A milking robot's rear column is an upright of 3 mm stainless sheet, open on one side, and this part bridges the opening to hold a light plastic cover. Measured from the column's closed back (x) and rear face (y), the rear wall's inner face is at y 3 and reaches x 185; the front flange's inner face is at y 282 but reaches only x 95. The cover's inner face lies at x 185 and is held by two M5 screws at y 100 and 255, level with each other, in rivet nuts that need 7 mm holes. It carries only the cover's weight and knocks in a wet barn; 4,000 are needed a year.

The two edges of the column end at different depths, so a flat strip cannot reach both. I fold an L from 3 mm stainless 304, cut by laser, which welds to the column without mixing metals. The long leg runs from y 3 to y 282 with its outer face at x 185, flat against the cover. The short leg turns back along the front flange to x 60 and overlaps it by 35 mm, enough for a weld.

The strap is 40 mm high, which leaves 16.5 mm of metal above and below each 7 mm hole. Both holes are in the long leg, and the nearer one is 27 mm from the outside of the fold, so the rivet nuts sit on flat sheet.

The model, in build123d:

```python
"""Cover strap."""

import math
from functools import cache
from build123d import *

BEND_R = {1.5: 2, 2: 2, 2.5: 3, 3: 4, 4: 5, 5: 8}  # inside radius for each gauge
COLUMN_X = 185
COLUMN_Y = 285
COVER_KINK, COVER_LIP = (COLUMN_X, 1000), (400, 672)
X, Y, Z = Vector(1, 0, 0), Vector(0, 1, 0), Vector(0, 0, 1)


def at_z(z):
    return Plane.XY.offset(z)


def heading(a, b):
    return math.degrees(math.atan2(b[1] - a[1], b[0] - a[0]))


def corners(points, radii, closed):
    """A wire of straights through the points, with an arc in each corner that has a radius."""
    edges, spots = [], []
    for k, (p, r) in enumerate(zip(points, radii)):
        if r:
            a, b = (points[k - 1] - p).normalized(), (points[(k + 1) % len(points)] - p).normalized()
            half = math.radians(a.get_angle(b)) / 2
            spots.append((p + a * (r / math.tan(half)), p + (a + b).normalized() * (r / math.sin(half) - r), p + b * (r / math.tan(half))))
        else:
            spots.append((p,))
    for k, spot in enumerate(spots):
        ahead = spots[(k + 1) % len(spots)][0]
        if len(spot) == 3:
            edges.append(Edge.make_three_point_arc(*spot))
        if (closed or k < len(spots) - 1) and (ahead - spot[-1]).length > 1e-4:
            edges.append(Edge.make_line(spot[-1], ahead))
    return Wire(edges)


def outline(*points, r=0):
    """A face from its corners: (x, y), rounded by r, or (x, y, radius)."""
    if sum(a[0] * b[1] - a[1] * b[0] for a, b in zip(points, points[1:] + points[:1])) < 0:
        points = points[::-1]
    return Face(corners([Vector(p[:2]) for p in points], [p[2] if len(p) > 2 else r for p in points], True))


def folded(t, *points, r=None):
    """Section of a folded sheet. The points run along one face, and the sheet lies to their left."""
    r, p = r or BEND_R[t], [Vector(q) for q in points]
    ways = [(b - a).normalized() for a, b in zip(p, p[1:])]
    near, far = [], []
    for q, a, b in zip(p, ways[:1] + ways, ways + ways[-1:]):
        turn, back = a.cross(b).Z, q + Vector(-a.Y - b.Y, a.X + b.X) * (t / (1 + a.dot(b)))
        near.append((q.X, q.Y, (r + t * (turn > 0)) * (abs(turn) > 1e-6)))
        far.append((back.X, back.Y, (r + t * (turn < 0)) * (abs(turn) > 1e-6)))
    return outline(*near, *far[::-1])


def aim(at, way):
    """A place whose z axis points along way: for a screw, out of its head."""
    way = Vector(way).normalized()
    return Location(Plane(at, z_dir=way, x_dir=Y if abs(way.Y) < 1e-6 else X if abs(way.X) < 1e-6 else Z))


def row(way, points):
    return [aim(p, way) for p in points]


def within(frames, places):
    """Each of the places in each of the frames."""
    frames, places = ([v] if isinstance(v, Location) else v for v in (frames, places))
    return [f * p for f in frames for p in places]


def holes(places, d, depth=15):
    """Round holes along z of each place, depth to either side of it."""
    with Locations(*places):
        Hole(d / 2, depth)


SLANT = Pos(COVER_LIP[0], 0, COVER_LIP[1]) * Rot(0, 90 - heading(COVER_LIP, COVER_KINK), 0)
STRAP_Z = (1080, 1780)
COLUMN_COVER_SCREWS = row(X, [(COLUMN_X + 4, y, z) for y in (100, 255) for z in STRAP_Z]) + within(SLANT, row(X, [(4, y, 32) for y in (100, 255)]))


@cache
def make_cover_strap():
    """Carries the column cover"""
    with BuildPart() as strap:
        extrude(at_z(-20) * folded(3, (COLUMN_X, 3), (COLUMN_X, COLUMN_Y - 3), (60, COLUMN_Y - 3)), 40)
        holes(within(Pos(0, 0, -STRAP_Z[0]), COLUMN_COVER_SCREWS[:4:2]), 7, 10)
    return strap.part


result = make_cover_strap()
```
